Each rotor of a cargo drone has two folding blades. They turn on bushes that stand in a hub; this part closes the top and holds the bushes' upper ends. Annual need: 600.

Datum: the rotor's axis. The bushes stand at x ±33. They are steel, 11.95 mm outside and 8.2 inside, with a 0.3 mm chamfer, and rise 13.5 mm above the hub's face. An M8 button screw, with a head 14 mm across, goes down through each into the hub at 18 N m.

A disc spring, 25 mm across, lies round each bush on top of the blade. It needs a flat face 12 mm above the hub to press against.

Each blade pulls outward with 5 kN at top speed, shared equally by the bush's two ends. Ribs on the hub rise to 9.5 mm above its face near the axis. Keep it light; it spins at up to 3,200 rpm in rain.

The plate is a tie: each blade's half share, 2.5 kN, pulls at one end and is balanced at the other. I make it 98 mm long and 7 thick, 36 mm wide at the middle and tapering toward the ends, which still back the 25 mm springs.

The underside lies 12 mm above the hub, so each bush enters a 12 mm pilot, 1.5 deep. Less its chamfer it bears on 1.2 mm: 2,500 / (11.95 x 1.2) = 174 MPa. The screw's 18 N m gives about 11 kN, which presses the bush's end into the plate with some 230 MPa. That is close to the yield of 6061, so the plate is 7075-T6.

A 14.5 mm counterbore, 3.5 deep, sinks most of the screw's head and leaves 2 mm of metal clamped between head and bush. Tension in the body is low: 2,500 / (20.9 x 7) = 17 MPa beside the 15.1 mm centre hole.

Milling keeps pilots and outline true to the axis, for balance. Rounded corners of 10 mm trim the ends.

The part in OpenSCAD (millimetres):

```openscad
// Propeller top plate.

$fn = 96;

BUTTON_HEAD_M8 = 14;
SHAFT_D = 15;
HUB_L = 98;
HUB_W = 42;
TOP_T = 7;
TOP_SEAT = 3.5;
PIVOT = 33;
PIVOT_D = 12;
PIVOT_HOLE = 8.2;
PIVOT_PILOT = 1.5;
BOTH = [1, -1];
eps = 0.01;

// A half outline, and its mirror image across the second axis.
function both_sides(points) = concat(
    points,
    [for (i = [len(points) - 1 : -1 : 0]) [-points[i][0], points[i][1]]]
);

module outline(points, radius) {
    offset(r = radius) offset(delta = -radius) polygon(points);
}

module hub_outline(width) {
    end = HUB_L / 2;
    eye = HUB_L / 2 - PIVOT;
    outline(both_sides([
        [14, -width / 2], [end, -eye + 2], [end, eye - 2], [14, width / 2]
    ]), radius = 10);
}

module drill(d, z1, z2) {
    translate([0, 0, z1]) cylinder(d = d, h = z2 - z1);
}

difference() {
    linear_extrude(TOP_T) hub_outline(HUB_W - 6);
    drill(SHAFT_D + 0.1, -eps, TOP_T + eps);
    for (s = BOTH) translate([s * PIVOT, 0, 0]) {
        drill(PIVOT_HOLE, -eps, TOP_T + eps);
        drill(PIVOT_D, -eps, PIVOT_PILOT);
        drill(BUTTON_HEAD_M8 + 0.5, TOP_SEAT, TOP_T + eps);
    }
}
```
